- Draws a drone's plug-in arm against its socket and keeps it there; turned by hand, in gloves.
- Datum: the socket's mouth, with outward positive.
- Socket: bare 6061, with a male thread M48 x 1.5 from -10 to -1 mm. A 52 mm shoulder faces the collar at -13 mm.
- Arm: a flange 45 mm across lies from 0 to +4 mm, then a 43 mm neck to +21.5 mm, then a 40 mm tube. The collar is slipped on over the neck before the tube is fitted, and stays with the arm.
- The arm's bending is taken by its fit in the socket. The collar sees only its own tightening force and steady rotor vibration, and must not work loose.
- Snow, ice and -40 °C.
- Quantity: 600 a year.

The collar must not unscrew under vibration, so besides its thread it has an M3 set screw. This enters from below at +2 mm and bears on the arm's flange.

It is turned in 6061 and anodised all over, the thread too, and the thread gets a film of low-temperature grease: bare aluminium turned again and again on the socket's bare thread would gall and could seize. The body is 56 mm across and 18.5 mm long, a size a gloved hand can hold, with 4 mm of wall over the thread. Its inner end stops 0.5 mm short of the socket's shoulder, so it always tightens on the flange and never on the shoulder.

A lip 2 mm thick with a 43.4 mm bore passes over the 43 mm neck and catches the flange. The contact ring is only 0.8 mm wide, about 110 mm², which is enough because bending does not come through it. A 48.6 mm relief, 4 mm long, clears the flange and ends the thread.

The part in CadQuery (millimetres):

```python
"""Collar. Its knurl and its thread M48 x 1.5 are left off: outside and bore are drawn plain."""

import cadquery as cq

THREAD = 48
COLLAR_OUT = [(54, -12.5), (56, -11.5), (56, 4.5), (53, 6)]
COLLAR_LIP, COLLAR_LIP_X, COLLAR_RELIEF = 43.4, 4, (48.6, 4)
COLLAR_LOCK_X = 2  # a set screw bears on the arm's flange from below


def section(outside, inside):
    """The half section of a turned piece, from its outer and inner outlines."""
    points = [(s, d / 2) for d, s in [*outside, *inside[::-1]]]
    return cq.Workplane("XZ").polyline(points).close()


start, end, (relief, width) = COLLAR_OUT[0][1], COLLAR_OUT[-1][1], COLLAR_RELIEF
bore = [
    (THREAD + 1, start),
    (THREAD, start + 0.5),
    (THREAD, COLLAR_LIP_X - width),
    (relief, COLLAR_LIP_X - width),
    (relief, COLLAR_LIP_X),
    (COLLAR_LIP, COLLAR_LIP_X),
    (COLLAR_LIP, end),
]
collar = section(COLLAR_OUT, bore).revolve(360, (0, 0), (1, 0))
lock_hole = cq.Workplane("XY", origin=(COLLAR_LOCK_X, 0, -30)).circle(3 / 2).extrude(10)

result = collar.cut(lock_hole)
```
